- Joins the load deck of a robot to its lifting gear and carries a guard frame; 300 a year.
- Datum: robot's middle at floor level; x across, y rearward, z up, mm, lift lowered.
- Deck plate above: underside z 294. M6 screws come down through it into the lift's tracks at (±133.8,−156.2), (±133.8,−100.2), (±133.8,127.2), (±133.8,183.2), and into guide flanges at (±114,±50), (±114,±82). All their tops lie at z 291.
- M3 screws hold deck and carrier together at (±105,±270).
- Guard frame below: 2 mm steel, outside x ±149, y ±214, to be welded on.
- Switch strip, 3 thick, glued under the deck's rim. Its inner edge runs at x ±152.5, with ends swept 10° to tips at y ±297; its corners are rounded to radius 52, the tips to 112. In front it turns in at x ±83.5 and back to y −216.5, round a camera housing.
- The strip's 2.5 mm lead leaves at y −32 and drops at x −135.
- Load: 200 kg, up to 50 off centre.

The guard frame has to be welded on, so the carrier is S235, laser cut flat and powder coated together with the frame.

It fills the space between the deck and the lift's seats, which is 3 mm, so the load passes straight down through it at each track. Its underside is level with the switch strip. The outline follows the strip's inner edge with a gap of 0.5 mm, so steel never presses on the strip. In front a notch 168 mm wide, back to y −216, passes the camera housing. The guard frame's front still lies under steel, 2 mm behind that notch.

The sixteen M6 holes are 6.6 mm clear holes, because the screws clamp deck, carrier and lifting gear together. The four M3 holes at the ends are tapped and hold the deck's tips down. A slot 22 mm deep and 5 wide in the edge at x −152 lets the strip's lead run in and drop inside the guard frame.

The model, in FreeCAD:

```python
"""Deck carrier."""

import math
import FreeCAD as App
import Part
from FreeCAD import Vector

VEE = 10  # each half of a nose is swept back by this angle
HOUSING_W = 170.5
HOUSING_R = 70
HOUSING_NOSE_R = 130
HOUSING_L = 315  # half length
DECK_W = 172.5
CARRIER_Z = 291
CARRIER_T = 3
DECK_NOTCH_W = 127
DECK_END_SCREW = (105, 270)
CARRIER_W = 152
DECK_LEAD_Y = -32
DECK_LEAD_SLOT = (22, 5)
DECK_SKIRT_Y = 214
THIN = 2
SHAFT_Y = 141.7
TRACK_X = 127.8
TRACK_T = 12
TRACK_SCREW = 28
TRACK_SHIFT = 13.5
COLUMN_AT = (114, 66)
ROD_FLANGE_SCREW = 16


def cos(angle):
    return math.cos(math.radians(angle))


def tan(angle):
    return math.tan(math.radians(angle))


HOUSING_REACH = (HOUSING_L - HOUSING_NOSE_R) * cos(VEE) + HOUSING_NOSE_R - HOUSING_W
CLEAR = {3: 3.4, 4: 4.5, 5: 5.5, 6: 6.6, 8: 9, 12: 13}  # clearance holes by thread
ENDS = (-1, 1)  # front, rear


def pair(u, v):
    return [(u, v), (-u, v)]


def four(u, v):
    return pair(u, -v) + pair(u, v)


COLUMNS = four(*COLUMN_AT)
TRACK_SCREWS = [(x, y + TRACK_SHIFT + e * TRACK_SCREW) for x, y in four(TRACK_X + TRACK_T / 2, SHAFT_Y) for e in ENDS]
FLANGE_SCREWS = [(x, y + e * ROD_FLANGE_SCREW) for x, y in COLUMNS for e in ENDS]
DECK_SCREWS = TRACK_SCREWS + FLANGE_SCREWS


def upright_edges(plate):
    """Edges through the thickness of the plate."""
    middle = CARRIER_Z + CARRIER_T / 2
    return [e for e in plate.Edges if abs(e.CenterOfMass.z - middle) < 1e-4]


def holes(points, d):
    return [Part.makeCylinder(d / 2, CARRIER_T, Vector(x, y, CARRIER_Z)) for x, y in points]


def window(x, y, length, width, radius):
    """Rounded rectangle centred on x and y, through the thickness of the plate."""
    box = Part.makeBox(length, width, CARRIER_T, Vector(x - length / 2, y - width / 2, CARRIER_Z))
    return box.makeFillet(radius, upright_edges(box))


def hexagon(half, reach):
    nose = (half + reach) / cos(VEE)
    shoulder = nose - half * tan(VEE)
    return [(0, -nose), (half, -shoulder), (half, shoulder), (0, nose), (-half, shoulder), (-half, -shoulder)]


def housing_plate(half):
    """The outline of the robot from above: straight sides, a V with a round tip at each end."""
    points = [Vector(x, y, CARRIER_Z) for x, y in hexagon(half, HOUSING_REACH)]
    outline = Part.Face(Part.makePolygon(points + points[:1]))
    plate = outline.extrude(Vector(0, 0, CARRIER_T))
    corners = [e for e in upright_edges(plate) if abs(e.CenterOfMass.x) > 1]
    plate = plate.makeFillet(HOUSING_R + half - HOUSING_W, corners)
    tips = [e for e in upright_edges(plate) if abs(e.CenterOfMass.x) < 1]
    return plate.makeFillet(HOUSING_NOSE_R + half - HOUSING_W, tips)


def notched_plate(half, notch_w, notch_y):
    """A plate that passes round the raised centre of the housing."""
    notch_l = HOUSING_L / 2
    return housing_plate(half).cut(window(0, -notch_y - notch_l / 2, notch_w, notch_l, 2))


# Inside the deck's rim
carrier = notched_plate(CARRIER_W, DECK_NOTCH_W + 2 * (DECK_W - CARRIER_W), DECK_SKIRT_Y + THIN)
carrier = carrier.cut(holes(DECK_SCREWS, CLEAR[6]))
carrier = carrier.cut(holes(four(*DECK_END_SCREW), 3))
carrier = carrier.cut(window(-CARRIER_W, DECK_LEAD_Y, 2 * DECK_LEAD_SLOT[0], DECK_LEAD_SLOT[1], 2))

result = carrier
Part.show(result)
```
